In the back frame of a desk hutch, this upright stands behind the partition between the open bay and the right cupboard. It joins the frame's rails, backs the seam of two sheets, and links the partition to them.

x is from the hutch's middle, y rearwards from the frame's front face, z from the desk.
- Partition: x 335 to 353, z 459 to 1300, touching y 0; pilot holes at x 345, z 620, 780, 940, 1100.
- Sheets: front face y 15, meeting at x 356.
- Rails that pass it, cut away behind y 7.5 to receive it: z 29 to 45 and 1138 to 1310. Cords pass below z 29.
- Rails that end on it, with tongues from y 7.5 to 15: z 417 to 490 from the right, z 502 to 560 from the left.

Shelf corners leave room up to x 374. It must not show in the bay above the fixed shelf, at z 568. The partition may pass on 335 N downwards. 400 a year.

The seam sets the width. From x 338 to 372 the muntin gives the two sheets 18 and 16 mm to be glued to. Its left edge lies 3 mm behind the partition's bay face, so it stays out of sight there, and its right edge clears the shelf.

It is a strip of solid cherry, 34 x 15 mm, half-lapped from both faces. At the ends only the rear 7.5 mm runs on, over z 29 to 45 and 1138 to 1310, into the cut-outs of the long rails. The lower lap is just 16 mm high, because the cords need the space beneath.

Two notches in the rear half take the other rails' tongues, with 0.2 mm of play in height. As those rails sit at different heights, 11.8 mm of full section remains between the notches.

Four 4 mm holes let screws through to the partition. At 335 N that is 84 N each.

The model, in OpenSCAD:

```openscad
// Right muntin.

$fn = 96;

HEIGHT = 1310;
FIT = 0.2;
RIB = 15;
MUNTIN = [338, 372];
// from and to, in z
BOTTOM_RAIL = [0, 45];
SIDE_RAIL = [417, 490];
MID_RAIL = [502, 560];
HEAD_RAIL = [1138, HEIGHT];
CORD_NOTCH = 29;
CLEAR = 4;
MUNTIN_SCREW_X = 345;
MUNTIN_SCREWS_Z = [620, 780, 940, 1100];
EPS = 0.01;

// A box between the two sizes of x, of y and of z.
module block(x, y, z) {
    translate([x[0], y[0], z[0]])
        cube([x[1] - x[0], y[1] - y[0], z[1] - z[0]]);
}

BACK_HALF = [RIB / 2, RIB];  // the half laps

function with_play(between) = [between[0] - FIT / 2, between[1] + FIT / 2];

module screw_holes() {
    for (z = MUNTIN_SCREWS_Z)
        translate([MUNTIN_SCREW_X, RIB + EPS, z])
            rotate([90, 0, 0])
                cylinder(h = RIB + 2 * EPS, d = CLEAR);
}

module muntin() {
    difference() {
        union() {
            block(MUNTIN, [0, RIB], [BOTTOM_RAIL[1], HEAD_RAIL[0]]);
            block(MUNTIN, BACK_HALF, [CORD_NOTCH, HEIGHT]);
        }
        for (z = [SIDE_RAIL, MID_RAIL])
            block(
                [MUNTIN[0] - EPS, MUNTIN[1] + EPS],
                [BACK_HALF[0], BACK_HALF[1] + EPS],
                with_play(z)
            );
        screw_holes();
    }
}

muntin();
```
